- Closes the underside of a servo case and holds its circuit board; 30,000 a year.
- Datum: centre of the 20.2 × 40.3 mm outline, at the joint with the layer above.
- That layer has a 0.8 mm rim round a rebate.
- Circuit board: underside 0.8 mm above the joint, to be pressed up against a ledge without rattling. It is 18.4 mm wide and runs from 2.95 mm on the motor's side of the centre to 19.25 mm toward the strain relief, cut out round the motor and, at the strain relief's end, in both corners beyond 6.3 mm across and 16.35 mm along.
- Four 2 mm screws from below at ±7.8 and ±17.85 mm; heads 3.8 across and 1.66 high.
- Motor: 17 mm across, 9.3 mm from the centre, away from the strain relief; it reaches 2.7 mm below the joint and its wires 3.85 mm.
- Rubber strain relief in the middle of one end: neck 5.8 wide and 3.0 high, to be squeezed to 2.6 mm between this piece and the rim.
- Everything, screw heads included, within 7 mm below the joint.
- Engine vibration, oil mist.

The wires set the depth. A 1.2 mm floor with its underside 5.3 mm below the joint leaves 0.25 mm under them. Lips, pads, notches and room open straight up or down, so the cover is moulded in PA6-GF30 with half a degree of draft on its walls.

Lips rise 0.7 mm above the joint. They stand 0.05 mm clear inside the rim, locate the cover and end 0.1 mm short of the board. Four small pips on them stand 0.05 mm too high and crush as the screws tighten, so the board is held without rattling.

Corner notches 0.9 mm deep take part of each screw head. The heads then stand out 0.76 mm, 6.1 mm below the joint. Inside, the floor is thickened over each notch to keep its 1.2 mm there.

The strain relief's notch is 2.6 mm deep, with a flared mouth that guides the rubber in.

The part in build123d (millimetres):

```python
"""Bottom cover. The origin lies at its underside, 5.3 below the joint, and 10.05 from the outline's centre toward the strain relief (+y)."""

from build123d import *

UP = (Align.CENTER, Align.CENTER, Align.MIN)
SIDES = (-1, 1)
CASE_W, CASE_L, CASE_H = 20.2, 40.3, 37.2
CASE_BACK = 10.1
CASE_Y = CASE_BACK - CASE_L / 2
CORNER_R = 0.8
WALL = 1.2
DRAFT = 0.5
COVER_TOP = 5.3
SCREW_INSET = 2.3
SCREW_X, SCREW_Y = CASE_W / 2 - SCREW_INSET, CASE_L / 2 - SCREW_INSET
CASE_SCREWS = [(i * SCREW_X, CASE_Y + j * SCREW_Y) for i in SIDES for j in SIDES]
CASE_SCREW_HOLE = 2.2
SCREW_BOSS_R = 2
LIP_H, LIP_W, LIP_PLAY = 0.8, 0.85, 0.05  # lips that locate one layer in the next
LEAD_IN = 0.3
EDGE_R = 0.3
CRUSH = 0.05
CRUSH_R = 0.2
RIM = 0.8
NOTCH, NOTCH_H, NOTCH_R = 4.4, 0.9, 2.1
RELIEF_W = 5.8
RELIEF_FLARE = 0.5
RELIEF_NOTCH_H = 2.6
BOARD_NOTCH = 6.3
BOARD_Z = COVER_TOP + LIP_H
BOARD_PAD_TOP, BOARD_PIPS = BOARD_Z - 0.1, [(i * 8.65, y) for i in SIDES for y in (-10, 2.5)]


def level(z):
    return Plane.XY.offset(z)


def case_outline(inset=0.0, radius=CORNER_R):
    with BuildSketch() as outline:
        with Locations((0, CASE_Y)):
            RectangleRounded(CASE_W - 2 * inset, CASE_L - 2 * inset, radius)
    return outline.sketch


def screw_bosses(radius):
    """A boss round each case screw, which runs on into the corner."""
    with BuildSketch() as bosses:
        with Locations((0, CASE_Y)):
            with GridLocations(2 * (SCREW_X + radius), 2 * (SCREW_Y + radius), 2, 2):
                RectangleRounded(4 * radius, 4 * radius, radius)
    return bosses.sketch


def pocket_outline(inset, boss_r):
    """The room inside a case layer, less its four screw bosses."""
    with BuildSketch() as outline:
        add(case_outline(inset))
        add(screw_bosses(boss_r), mode=Mode.SUBTRACT)
    return outline.sketch


def lips(inset, side_length, end_length, side_y=CASE_Y, ends=SIDES):
    """Straight lips along the walls, whose outer faces stand inset from the outside of the case."""
    with BuildSketch() as bars:
        with Locations([(i * (CASE_W / 2 - inset - LIP_W / 2), side_y) for i in SIDES]):
            Rectangle(LIP_W, side_length)
        with Locations([(0, CASE_Y + j * (CASE_L / 2 - inset - LIP_W / 2)) for j in ends]):
            Rectangle(end_length, LIP_W)
    return bars.sketch


def lead_in(bars):
    """Chamfers the outer edges at the free end of lips, given as the faces there."""
    edges = [max((e for e in face.edges() if e.length > LIP_W + 0.1), key=lambda e: (e.center() - Vector(0, CASE_Y)).length) for face in bars]
    chamfer(edges, LEAD_IN)


def faces_at(part, z):
    return [face for face in part.faces().filter_by(Plane.XY) if abs(face.center().Z - z) < 0.01]


def relief_notch():
    """The seat of the strain relief in the cover's end wall, with a flared mouth."""
    half, floor, flare = RELIEF_W / 2, COVER_TOP - RELIEF_NOTCH_H, COVER_TOP - 2 * RELIEF_FLARE
    side = [(half, floor), (half, flare), (half + RELIEF_FLARE, COVER_TOP)]
    with BuildSketch(Plane.XZ.offset(-CASE_BACK)) as notch:
        Polygon(*side, *((-x, z) for x, z in side[::-1]), align=None)
    return notch.sketch


with BuildPart() as cover:
    extrude(level(COVER_TOP) * case_outline(), amount=-COVER_TOP, taper=DRAFT)
    fillet(cover.faces().sort_by(Axis.Z)[0].edges(), 0.5)
    # Room, corner notches for the screw heads, and pads that hold the board
    extrude(level(COVER_TOP) * pocket_outline(WALL, SCREW_BOSS_R), amount=WALL - COVER_TOP, taper=DRAFT, mode=Mode.SUBTRACT)
    fillet(cover.edges().filter_by_position(Axis.Z, WALL - 0.01, WALL + 0.01), EDGE_R)
    with BuildSketch(level(WALL)):
        add(screw_bosses(NOTCH_R + 1))
        add(case_outline(WALL / 2), mode=Mode.INTERSECT)
    extrude(amount=NOTCH_H)
    with BuildSketch():
        with Locations((0, CASE_Y)):
            with GridLocations(CASE_W, CASE_L, 2, 2):
                RectangleRounded(2 * NOTCH, 2 * NOTCH, NOTCH_R)
    extrude(amount=NOTCH_H, mode=Mode.SUBTRACT)
    extrude(level(WALL) * lips(RIM + LIP_PLAY, 15, 8, side_y=-4, ends=(-1,)), amount=BOARD_PAD_TOP - WALL, taper=DRAFT / 2)
    with BuildSketch(level(WALL + NOTCH_H)):
        with Locations([(i * (BOARD_NOTCH - 0.7), CASE_BACK - RIM - LIP_PLAY - LIP_W / 2) for i in SIDES]):
            Rectangle(1.4, LIP_W)
    extrude(amount=BOARD_PAD_TOP - WALL - NOTCH_H, taper=DRAFT / 2)
    lead_in(faces_at(cover, BOARD_PAD_TOP))
    with Locations([(x, y, BOARD_PAD_TOP) for x, y in BOARD_PIPS]):
        Cylinder(CRUSH_R, BOARD_Z + CRUSH - BOARD_PAD_TOP, align=UP)
    extrude(relief_notch(), amount=2 * WALL, both=True, mode=Mode.SUBTRACT)
    with Locations(CASE_SCREWS):
        Hole(CASE_SCREW_HOLE / 2, CASE_H)

result = cover.part
```
